- Closes the right cheek of a robot's turret, behind which lie the end of the shoulder motor and the cable harness.
- Position: x forward from the base axis, z up from the table.
- The cheek's flat rim follows a line drawn tight round four circles: (75, 330) radius 61.4; (−20, 243) radius 42.4; (−50, 196) radius 11.4; (55, 194) radius 9.4.
- The rim can be tapped wherever you need it.
- Motor end (45 across, at 75, 330) and clipped leads stand up to 14 mm proud of the rim.
- A soft gasket lies between; it is 0.85 mm thick once squeezed.
- Comes off for service of motor and harness.
- Coolant spray, IP67; knocks from passing parts.
- 4,000 a year.

What matters here is room for the motor's end and an even squeeze on the gasket. A shallow shell with one open side suits pressure die casting, so I use A380 with a 2.2 mm wall and 3° of draft.

At 17 mm high it leaves 14.8 mm inside. With the gasket that is 15.6 mm, against the 14 mm asked. The crown's edge is rounded at 7 mm.

Seven M4 screws hold it, never more than about 111 mm apart. Each sits in a bay let into the edge, on a 4 mm seat, so the heads don't stand out and the screws clamp solid metal right over the gasket. The bays open outward and have the same draft, so the die needs no slides. Only the gasket face is milled, by 0.5 mm, and the holes are drilled from that side.

The model, in CadQuery:

```python
"""Turret cover. Its x is the brief's x, and its y is the brief's z; its own z points out of the cheek, from 0 on the gasket face."""

import math
import cadquery as cq

SHOULDER_X = 75
SHOULDER_Z = 330
CLEAR = {3: 3.4, 4: 4.5, 5: 5.5, 6: 6.6, 8: 9, 10: 11}
HEAD = {3: (5.5, 2.5), 4: (7, 3), 5: (8.5, 4), 6: (10, 5), 8: (13, 6), 10: (16, 8)}  # ISO 4762: head, key
DRAFT = 1.5
COVER_DRAFT, COVER_WALL, COVER_STOCK, COVER_SEAT = 3, 2.2, 0.5, 4
SCREW_EDGE = {3: 4.8, 4: 5.5}  # from a cover's edge to its screws
TURRET_JOINT = 98
TURRET_COVER_HEIGHT = 17
TURRET_EDGE = 7
TURRET_SIDE = ((SHOULDER_X, SHOULDER_Z, 64), (-20, 243, 45), (-50, 196, 14), (55, 194, 12))


def polar(r, angle):
    return r * math.cos(math.radians(angle)), r * math.sin(math.radians(angle))


def rise(run, angle):
    return run * math.tan(math.radians(angle))


def moved(point, x=0.0, y=0.0):
    return point[0] + x, point[1] + y


def contour(circles, inset=0.0):
    """Centre, radius, first and last angle of each arc of the outline round the circles."""
    angles = [
        math.degrees(math.atan2(b[1] - a[1], b[0] - a[0]) - math.acos((a[2] - b[2]) / math.dist(a[:2], b[:2])))
        for a, b in zip(circles, (*circles[1:], circles[0]))
    ]
    return [
        (x, y, r - inset, angles[k - 1], angles[k - 1] + (angles[k] - angles[k - 1]) % 360)
        for k, (x, y, r) in enumerate(circles)
    ]


def outline(circles, z=0.0, inset=0.0):
    """The sketch that is drawn round the circles."""
    sketch = cq.Workplane("XY", origin=(0, 0, z))
    for k, (x, y, r, first, last) in enumerate(contour(circles, inset)):
        start, middle, end = [moved(polar(r, a), x, y) for a in (first, (first + last) / 2, last)]
        sketch = sketch.lineTo(*start) if k else sketch.moveTo(*start)
        sketch = sketch.threePointArc(middle, end)
    return sketch.close()


def shrunk(circles, inset):
    return tuple((x, y, r - inset) for x, y, r in circles)


def on_rim(circles, inset, places):
    """Points along an outline: 0 to 1 runs over the first arc, 1 to 2 over the straight after it, and so on."""
    arcs, points = contour(circles, inset), []
    for place in places:
        k, part = int(place) // 2, place % 1
        (x, y, r, first, last), (u, v, s, start, _) = arcs[k], arcs[(k + 1) % len(arcs)]
        if int(place) % 2:
            a, b = moved(polar(r, last), x, y), moved(polar(s, start), u, v)
            point = [p * (1 - part) + q * part for p, q in zip(a, b)]
        else:
            point = moved(polar(r, first + part * (last - first)), x, y)
        points.append((round(point[0], 1), round(point[1], 1)))
    return tuple(points)


circles = shrunk(TURRET_SIDE, rise(TURRET_JOINT, DRAFT))
height, edge, screw = TURRET_COVER_HEIGHT, TURRET_EDGE, 4
places = (0.3, 0.85, 1.2, 2.3, 4.5, 6.5, 7.5)
screws = on_rim(circles, SCREW_EDGE[screw], places)
mouths = on_rim(circles, -9, places)


def cover_body(wall):
    """A cover's crown, or with wall the room under it."""
    return (
        outline(circles, -COVER_STOCK, wall)
        .extrude(height + COVER_STOCK - wall, taper=COVER_DRAFT)
        .faces(">Z")
        .edges()
        .fillet(edge - wall)
    )


def cut_bays(body, z, length, grow):
    """Takes out the bays in a cover's edge that the screw heads sit in."""
    r = HEAD[screw][0] / 2 + 0.8 + grow
    for point, mouth in zip(screws, mouths):
        body = body.cut(outline(((*point, r), (*mouth, r + 1)), z).extrude(length, taper=-COVER_DRAFT))
    return body


cover_skin = cut_bays(cover_body(0), COVER_SEAT, height, 0)
cover_room = cut_bays(cover_body(COVER_WALL), -1, height + 1, COVER_WALL - 0.4)

# gasket face
facing = outline(circles, -COVER_STOCK - 1, -3).extrude(COVER_STOCK + 1)

# screw holes
holes = cq.Workplane("XY").pushPoints(screws).circle(CLEAR[screw] / 2).extrude(COVER_SEAT)

result = cover_skin.cut(cover_room).cut(facing).cut(holes)
```
